In a tool changer a sliding latch lies in a channel, and this part closes the channel from above and holds the latch down. 4,000 a year.

Zero is the centre of the flat face it sits on; the front is negative. The channel is 14.4 mm wide and runs out at the front; towards the back it widens to 24 mm, and a spring lies behind the latch. The latch is of 304 stainless steel and slides 4 mm on the underside of this part by hand, without grease. Its upright nose comes back to -19.3 mm. A hook starts at +19.5 mm. There are four M3 threads at ±11 mm across and ±14.5 mm along, and 6.5 mm of height is free above the face, but only 3.2 mm under four screw heads, 10.5 mm across, that hang down at ±17.7 mm across and ±17.7 mm along. At 10 N m on the gripper, the most it works with, the latch pries upward with about 260 N at the front. Cutting fluid may get in.

A flat plate is enough, and it sees cutting fluid, so it is of stainless sheet. As a sliding face, though, plain 304 is wrong: the latch is 304 too, and the two gall when they rub dry, so the latch could stick half-way. I chose Nitronic 60, a stainless steel that resists galling, against 304 too, and yields higher. It is blanked, then drilled and countersunk in a jig.

The plate is 31 × 38 mm with 3 mm corners. The length takes it as far forward as the latch's nose allows, with 0.3 mm to spare, because the latch pries less the nearer its tip it is held. At the back 0.5 mm stays free to the hook.

The thickness comes from the 260 N at the front edge, carried between two screws 22 mm apart. Spread over the latch's 14 mm, it bends the plate with about 1 N m. If only a strip 10 mm wide carries that, 2.5 mm of thickness gives some 95 MPa, under a third of the 345 MPa that Nitronic 60 bears at least before it yields. It also leaves 1.25 mm below the countersinks. Countersunk screws keep the top flat, and the plate's corners pass 0.7 mm below the screw heads that hang over them.

CAD program (CadQuery, mm):

```python
"""Latch cover, of Nitronic 60 sheet, as the 304 latch slides on it dry."""

import cadquery as cq

CLEAR = {2: 2.4, 2.5: 2.9, 3: 3.4, 4: 4.5, 5: 5.5, 6: 6.6}
SUNK_SEAT = 5.9
BOSS_FRONT = -19
COVER_W, COVER_T, COVER_SCREWS = 31, 2.5, [(x, y) for x in (-11, 11) for y in (-14.5, 14.5)]

cover = (
    cq.Workplane("XY")
    .box(COVER_W, -2 * BOSS_FRONT, COVER_T, centered=(True, True, False))
    .edges("|Z")
    .fillet(3)
    .faces(">Z")
    .workplane(origin=(0, 0, COVER_T))
    .pushPoints(COVER_SCREWS)
    .cskHole(CLEAR[3], SUNK_SEAT, 90)
)

result = cover
```
